Two motor stacks meet back to back inside a finger segment, and this piece joins them. Take its lower face as z = 0; the upper stack begins at z = 11. The segment is 14 mm wide and runs from y = -4.2 to 12.2. Both motors are 10 mm across, on one axis at y = 6.4. The lower one ends at z = 7.5 and the upper one at z = 8.1. Their terminals are soldered at the side, the lower stack's toward -x and the upper's toward +x. Each stack has a driver board in a slot from y = -2.9 to 0.7, open to the same side as its terminals, and a lead must pass from one slot to the other. Each stack hangs on two M1.6 screws at x = ±5.3, y = 2.3, which enter by 3.7 mm from below and 2.7 mm from above. Pressing with the fingertip bends the lower joint with 1.1 N m. Yearly need: 1,200.

The motors share an axis and a diameter, so one 10.03 mm bore runs through and holds both tails in line. Round it the tube keeps 2 mm at the sides. It is milled from 7075-T6, which gives small threads a good hold.

The four M1.6 threads lie in two lines, a pair from each end. They are 4.3 mm deep below and 3.3 above, and about 1.7 mm of metal stays between the drill points. At 1.1 N m the lower joint tips about its back edge, 9.9 mm from the screws: 1,100 / 9.9 = 111 N, or 56 N a screw.

Each board slot enters from its own end and side, 7.3 mm deep. The two overlap over 3.6 mm in the middle, and there the lead changes sides. Notches of 2.6 x 2.5 mm at both ends leave the terminals open once the stack is closed.

CAD program (CadQuery, mm):

```python
"""Centre ring. Joins the two drives of a first segment, back to back."""

import math
import cadquery as cq

FIRST_LINK = 44
GLUE_GAP = 0.03
LEAD_IN = 0.3  # on seats and shaft ends
WHEEL_TEETH = 20


class Drive:
    """The sizes of one worm stage. Its worm lies along z, `centres` behind the wheel; the gearmotor follows toward -z."""

    def __init__(self, module, worm_d, teeth, motor_d):
        self.motor_d = motor_d
        self.centres = (worm_d + module * teeth) / 2


SMALL = Drive(module=0.4, worm_d=4.8, teeth=WHEEL_TEETH, motor_d=10)
MOTOR_Y = SMALL.centres
WIDTH = 14
PALMAR, DORSAL = -4.2, 12.2
PALMAR_R, DORSAL_R = 4, 5.5
CHANNEL_W, CHANNEL_H, CHANNEL_Y, CHANNEL_R = 9.5, 3.6, -1.1, 1.1  # the driver board lies against its closed side; the other is the slot for its flex
STACK_X = 5.3
STACK_Y = 2.3
SWING_SCREW = 16
SHOULDER, HEAD_FOOT = -4.7, -9
RING_H = 3.5  # two rings lie round each motor
CUP_TOP = HEAD_FOOT - 2 * RING_H
NOTCH_W, NOTCH_H = 2.6, 2.5  # over the motor's terminals
TAPS = {1.4: (1.1, 0.3), 1.6: (1.25, 0.35), 2: (1.6, 0.4), 2.5: (2.05, 0.45), 4: (3.3, 0.7), 5: (4.2, 0.8)}  # core and pitch
STACK_TAP = 3.3
SWING_TOP = 10
SWING_SHOULDER = -SHOULDER
CENTRE_FOOT = SWING_TOP + 2 * RING_H


def turned(at, into, *outline):
    """A body of revolution from its (radius, depth) corners, set at a point and facing that way."""
    body = cq.Workplane("XZ").polyline(outline).close().revolve(360, (0, 0, 0), (0, 1, 0))
    return cq.Workplane(obj=body.val().moved(cq.Plane(origin=at, normal=into).location))


def drill_depth(d, depth):
    return depth + 1.5 * TAPS[d][1] + 0.075


def tapped(d, depth, at, into):
    """A blind thread with its core hole and the drill's point."""
    core, bottom = TAPS[d][0] / 2, drill_depth(d, depth)
    return turned(at, into, (0, 0), (d / 2, 0), (d / 2, depth), (core, depth), (core, bottom), (0, bottom + core * math.tan(math.radians(20))))


def seat(d, depth, at, into, lead_in=LEAD_IN):
    """A round seat with its lead-in."""
    return turned(at, into, (0, 0), (d / 2 + lead_in, 0), (d / 2, lead_in), (d / 2, depth), (0, depth))


def channel(face, height, hand=1):
    """The board's room, open to that side."""
    return (
        cq.Workplane("XY", origin=(hand * (WIDTH - CHANNEL_W / 2) / 2, CHANNEL_Y, face))
        .rect(WIDTH + CHANNEL_W / 2, CHANNEL_H)
        .extrude(height)
        .edges("|Z")
        .fillet(CHANNEL_R)
    )


def motor_seat(face, depth, way=1, drive=SMALL):
    """Takes a motor or reducer; it opens at z = face."""
    return seat(drive.motor_d + GLUE_GAP, depth, (0, drive.centres, face), (0, 0, way))


STACK = [(-STACK_X, STACK_Y), (STACK_X, STACK_Y)]


def motor_cup(face, way, depth, slot, hand=1):
    """What a segment's end takes out for the back of a motor, its terminals and its board; it opens at z = face and goes `way`."""
    notch = (
        cq.Workplane("XY", origin=(hand * WIDTH / 2, MOTOR_Y, face))
        .rect(WIDTH, NOTCH_W)
        .extrude(way * NOTCH_H)
    )
    return motor_seat(face, depth, way).union(notch).union(channel(face, way * slot, hand))


CENTRE_H = FIRST_LINK + CUP_TOP - CENTRE_FOOT
CROSSING = 3.6  # where the two boards' slots overlap, and the lead changes sides
CENTRE_TAP = SWING_SHOULDER + SWING_SCREW - CENTRE_FOOT + 0.6

part = (
    cq.Workplane("XY", origin=(0, (PALMAR + DORSAL) / 2, 0))
    .rect(WIDTH, DORSAL - PALMAR)
    .extrude(CENTRE_H)
    .edges("|Z and <Y")
    .fillet(PALMAR_R)
    .edges("|Z and >Y")
    .fillet(DORSAL_R)
)
for face, way in ((0, 1), (CENTRE_H, -1)):
    part = part.cut(motor_cup(face, way, CENTRE_H / 2, (CENTRE_H + CROSSING) / 2, -way))
for x, y in STACK:
    part = part.cut(tapped(1.6, STACK_TAP, (x, y, CENTRE_H), (0, 0, -1)))
    part = part.cut(tapped(1.6, CENTRE_TAP, (x, y, 0), (0, 0, 1)))

result = part
```
